- Bay for a toy robot's cell, in the back of its head; 100,000 a year.
- Datum: centre of the bay's floor; x across, y up, z out, mm.
- Holds a pouch cell 27 × 20 × 8 and, beside it, a mated connector pair 4.4 × 13 × 6.2 on edge.
- A two-wire lead (1 mm each) enters from behind, with plugs already on both ends. A pull on it must not reach the board.
- Head: slots 10.2 × 1.5 on both sides, from x = ±23.2 to ±31, centred on z = −0.65. Its curved inner face passes 11 to 15 above the floor.
- Door: follows that face, needs support, and is opened for every charge. Its M2 × 6 screw stands at (16.8, 0); the underside of the screw's seat is at z = 10.5, with a retaining washer 4 × 0.5 below. Two tabs, 5.5 wide, swing in past x = −21 at y = −6.5 and 1.5.
- A drop presses the cell on the floor with 42 N; head ribs stand 0.3 behind it.

The box is an open tray in ABS, injection moulded, so that bay, partition and screw boss all draw one way.

- **Bay:** 42 × 21 mm inside. A partition at x = 7.5 keeps the connector off the soft cell, and is notched for the cell's leads.
- **Mounting:** the 1.3 mm floor runs out into two ears, 10 mm wide and reaching x = ±29. The head's slots hold them without screws, and its ribs back the floor in a drop.
- **Door:** the walls end 0.1 mm under the head's inner face, so the door lies on them. One end wall is cut down for the swinging tabs. The boss takes a brass insert, since a screw undone for each charge would wear out a thread in plastic. A recess above it leaves room for the washer.
- **Lead:** a slit 1.2 mm wide runs out through the other end wall. The wires are laid in one at a time, plugs on, and a knot behind the floor takes the pull.

CAD program (build123d, mm):

```python
"""Battery box."""

import functools
import math
from build123d import *

ADD, CUT, CLIP = Mode.ADD, Mode.SUBTRACT, Mode.INTERSECT
WALL, THIN, RIB, DRAFT = 1.6, 1.3, 1.1, 0.6
FACE_AT, FACE_TILT = (-24.5, 92), 12
SEAM = 5.4
FAN, CHEEK = 95, 54
HEAD_ROWS = [(0, 149.2, 40.8, 4.2), (8, 150, 41, 4.3), (16, 152, 40.4, 4.4), (24, 154.5, 38.7, 4.6),
             (30, 154.5, 36.7, 4.8), (35, 148, 34.6, 5), (40, 136, 32, 5.1), (46, 119, 28.6, 5.4)]
HEAD_LEAN = 1
BAY_AT = (53, 97.5)
BAY = (42, 21)
BAY_WALL = 1.9
BAY_TOP = 18
BAY_EAR, BAY_REACH, DOOR_SCREW, DOOR_BOSS, DOOR_TABS, TAB_W = 10, 29, (16.8, 0), 10.5, (-6.5, 1.5), 5.5
INSERT = (3, 4)
KEEPER = (4, 0.5)
KEEPER_ROOM = 0.7
PARTITION = 7.5
SOCKET = (4.4, 9, 6.2)
SOCKET_X = 10.6
PLUG_HEAD = 4
LEAD_HOLE, LEAD_TOP = (17.3, 6.3), 10  # the flying lead leaves the floor here, and is folded over the pair at this height
LEAD_SLIT = (8, 1.2)  # from that hole out through the end wall: the lead is laid in with both its plugs on


def turned(origin, angle, point):
    """A point of a sketch that lies at origin, turned by angle."""
    c, s = math.cos(math.radians(angle)), math.sin(math.radians(angle))
    return origin[0] + point[0] * c - point[1] * s, origin[1] + point[0] * s + point[1] * c


def on_head(depth, up):
    return turned(FACE_AT, -FACE_TILT, (depth, up))


SIDE = Plane.YZ.location
BAY_PLACE = Plane((0, *BAY_AT), (-1, 0, 0), (0, 1, 0)).location


def slope(height, angle=DRAFT):
    return abs(height) * math.tan(math.radians(angle))


def level(z):
    return Plane.XY.offset(z)


def post(places, d, z0, z1, mode=ADD, draft=DRAFT):
    """Bosses, pegs or holes: d across at z0, widening toward z1."""
    radii = (d / 2, d / 2 + slope(z1 - z0, draft))[::1 if z1 > z0 else -1]
    with Locations(*[(*p, (z0 + z1) / 2) for p in places]):
        Cone(*radii, abs(z1 - z0), mode=mode) if draft else Cylinder(d / 2, abs(z1 - z0), mode=mode)


def hole(places, d, z0, z1):
    post(places, d, z0, z1, CUT, 0)


def rib(at, size, z0, z1, mode=ADD, turn=0, draft=DRAFT):
    """A rib or pocket: size at z0, widening toward z1."""
    ends = [Pos(*at, z) * Rot(0, 0, turn) * Face.make_rect(size[0] + grow, size[1] + grow) for z, grow in ((z0, 0), (z1, 2 * slope(z1 - z0, draft)))]
    loft(ends, ruled=True, mode=mode)


def oblong(at, size, z0, z1, mode=ADD, turn=0, draft=DRAFT):
    """The same with round ends."""
    with BuildSketch(level(z0), mode=Mode.PRIVATE) as small:
        with Locations(at):
            SlotOverall(*size, rotation=turn)
    extrude(small.sketch, amount=z1 - z0, taper=-draft, mode=mode)


def rounded(points, radius, z=0, grow=0):
    """A polygon with round corners, as a face at height z."""
    with BuildSketch(level(z), mode=Mode.PRIVATE) as sketch:
        Polygon(*points, align=None)
        fillet(sketch.vertices(), radius)
        if grow:
            offset(amount=grow)
    return sketch.sketch.face()


def squircle(angle, full):
    """A point of the unit outline between a circle (full = 2) and a square."""
    c, s = math.cos(angle), math.sin(angle)
    r = (abs(c) ** full + abs(s) ** full) ** (-1 / full)
    return r * c, r * s


def head_row(angle):
    """Reach, half width and fullness at any angle, on smooth curves through the rows."""
    k = min(max(sum(row[0] <= angle for row in HEAD_ROWS) - 1, 0), len(HEAD_ROWS) - 2)
    a, b = HEAD_ROWS[k], HEAD_ROWS[k + 1]
    before, after, step = HEAD_ROWS[max(k - 1, 0)], HEAD_ROWS[min(k + 2, len(HEAD_ROWS) - 1)], b[0] - a[0]
    t = (angle - a[0]) / step
    return [(1 + 2 * t) * (1 - t) ** 2 * a[i] + t * t * (3 - 2 * t) * b[i]
            + step * t * (1 - t) * ((1 - t) * (b[i] - before[i]) / (b[0] - before[0]) - t * (after[i] - a[i]) / (after[0] - a[0])) for i in (1, 2, 3)]


def head_section(angle, inset, past):
    reach, half, full = head_row(angle)
    steep = math.hypot(1, (head_row(angle + 0.5)[0] - head_row(angle - 0.5)[0]) / math.radians(1) / reach)
    heights, lean = (reach - FAN - inset * steep, CHEEK - inset), slope(steep, HEAD_LEAN)
    start, front = -past / (half - inset), (1 - angle / HEAD_ROWS[-1][0]) ** 3
    points = []
    for i in range(21):
        up, out = squircle(start + (math.pi - 2 * start) * i / 20, full)
        z = out * (half - inset) if 0 < i < 20 else -past
        r = FAN + up * (heights[up < 0] - lean * z)
        depth = SEAM + r * math.sin(math.radians(angle)) + front * (0.95 * inset + slope(1) * z)
        points.append(Vector(*on_head(depth, r * math.cos(math.radians(angle)) - FAN), z))
    return Wire([Edge.make_spline(points, parameters=list(range(21))), Edge.make_line(points[-1], points[0])])


@functools.cache
def head_skin(inset=0, past=0):
    """Half of the head as a solid, inset from the outside, and reaching past the centre seam."""
    return Solid.make_loft([head_section(HEAD_ROWS[-1][0] * k / 20, inset, past) for k in range(21)])


@functools.cache
def bay_skin(inset):
    """Both halves of the head, as the battery box sees them."""
    half = head_skin(inset).moved(BAY_PLACE.inverse() * SIDE)
    with BuildPart() as back:
        Box(80, 44, 40)
        add(half, mode=CLIP)
        mirror(about=Plane.YZ)
    return back.part


outline = [(x * BAY[0] / 2, y * BAY[1] / 2) for x, y in ((1, -1), (1, 1), (-1, 1), (-1, -1))]
with BuildPart() as box:  # the door lies on its walls and its partition
    extrude(rounded(outline, 1.5, -THIN, BAY_WALL), amount=BAY_TOP, taper=DRAFT)
    extrude(rounded(outline, 1.5), amount=BAY_TOP, taper=-DRAFT, mode=CUT)
    rib((PARTITION, 0), (RIB, BAY[1] + 1), BAY_TOP, 0)
    add(bay_skin(WALL).moved(Pos(0, 0, -0.1)), mode=CLIP)
    extrude(rounded([(x * BAY_REACH, y * BAY_EAR / 2) for x, y in ((1, -1), (1, 1), (-1, 1), (-1, -1))], 1.5, -THIN), amount=THIN)
    rib((-BAY[0] / 2 - 1, sum(DOOR_TABS) / 2), (4, DOOR_TABS[1] - DOOR_TABS[0] + TAB_W + 1), DOOR_BOSS - 3, BAY_TOP, CUT)
    rib((PARTITION, BAY[1] / 2 - 2.4), (3, 5), LEAD_TOP - 2, BAY_TOP, CUT)  # for the cell's leads
    post([DOOR_SCREW], INSERT[0] + 3.8, DOOR_BOSS, 0)
    rib((BAY[0] / 2, DOOR_SCREW[1]), (2.4, 2.4), DOOR_BOSS - 1, 0)
    hole([DOOR_SCREW], KEEPER[0] + 0.4, DOOR_BOSS - KEEPER_ROOM, DOOR_BOSS)
    hole([DOOR_SCREW], INSERT[0], 0.5, DOOR_BOSS)  # for an M2 heat-set insert
    rib((SOCKET_X, -SOCKET[1] + PLUG_HEAD / 2), (SOCKET[0] + 1.5, RIB), 1.2, 0)  # the socket stands on this sill
    oblong(LEAD_HOLE, (3.4, 1.6), -THIN, 0, CUT, draft=0)  # a knot behind it takes a pull on the flying lead
    rib((LEAD_HOLE[0] + LEAD_SLIT[0] / 2, LEAD_HOLE[1]), LEAD_SLIT, -THIN, BAY_TOP, CUT)

result = box.part
```
